Cables rise through the hollow swivel of a robot arm and twist by half a turn each way below the point where the turret grips them. A boot that turns with the turret must close this opening against coolant and chips. It fits a round collar on the turret's deck, 116 mm across and 16 mm high, whose foot is the datum, and closes on the 32 mm cable bundle at a height of 226 mm, 28 mm to the right of the collar's axis. From 134 mm up, a flat wall stands 54 mm to the right of that axis. The loose cables need about 80 mm of free width over the lower 85 mm, oil is present, and 3,000 boots are needed a year.

Both ends turn together, so the boot doesn't flex in use and needs no folds. It is a plain shell, moulded in NBR, which stands up to oil and coolant. Its wall is 3 mm measured level. Square to the surface, that leaves 2.4 mm on the shoulder above the collar and 2.6 mm on the left of the taper, which is enough for a shell that carries only itself.

The lower bore is 115.6 mm, 0.4 mm under the collar, so as drawn it grips lightly before its hose clamp is tightened. Moulded rubber of this size commonly varies by more than that, so some boots will sit loose until then, and it is the clamp that holds and seals. Above the collar it narrows to 90 mm and stays so up to 96 mm. It then tapers to a cuff 20 mm long with a 32 mm bore, where a second clamp closes it on the bundle.

The taper leans to the right, toward the bundle. On that side the shell rises almost straight and keeps about 6 mm from the wall. Each section also lies within the one below it, so the mould's core draws out through the wide end in one straight pull.

The part in CadQuery (millimetres):

```python
"""Boot. The collar's axis is z and its foot lies at z = 394; the wall and the cable bundle lie to the right, toward -y."""

import cadquery as cq

DECK_Z = 392
WALL_Y = (-80, -54)
COLLAR_D, COLLAR_Z, COLLAR_HIGH = 116, DECK_Z + 2, 16
BOOT_D, BOOT_WALL, BOOT_SQUEEZE, CUFF_BORE, CUFF_Z, CUFF_LONG, CLAMP_LIFT = 96, 3, 0.4, 32, 620, 20, 26
CUFF_Y = WALL_Y[1] + CLAMP_LIFT
BOOT_ROWS = [(COLLAR_Z, 0, COLLAR_D - BOOT_SQUEEZE), (COLLAR_Z + COLLAR_HIGH + 1, 0, COLLAR_D - BOOT_SQUEEZE), *[(z, 0, BOOT_D - 2 * BOOT_WALL) for z in (428, 490)], (560, -21, 48),
             *[(CUFF_Z + s * CUFF_LONG / 2, CUFF_Y, CUFF_BORE) for s in (-1, 1)]]


def boot_body(wall=0):
    """The room in the boot, or with wall its outside."""
    rings = [cq.Wire.makeCircle(bore / 2 + wall, cq.Vector(0, y, z), cq.Vector(0, 0, 1)) for z, y, bore in BOOT_ROWS]
    return cq.Workplane(obj=cq.Solid.makeLoft(rings, True))


result = boot_body(BOOT_WALL).cut(boot_body())
```
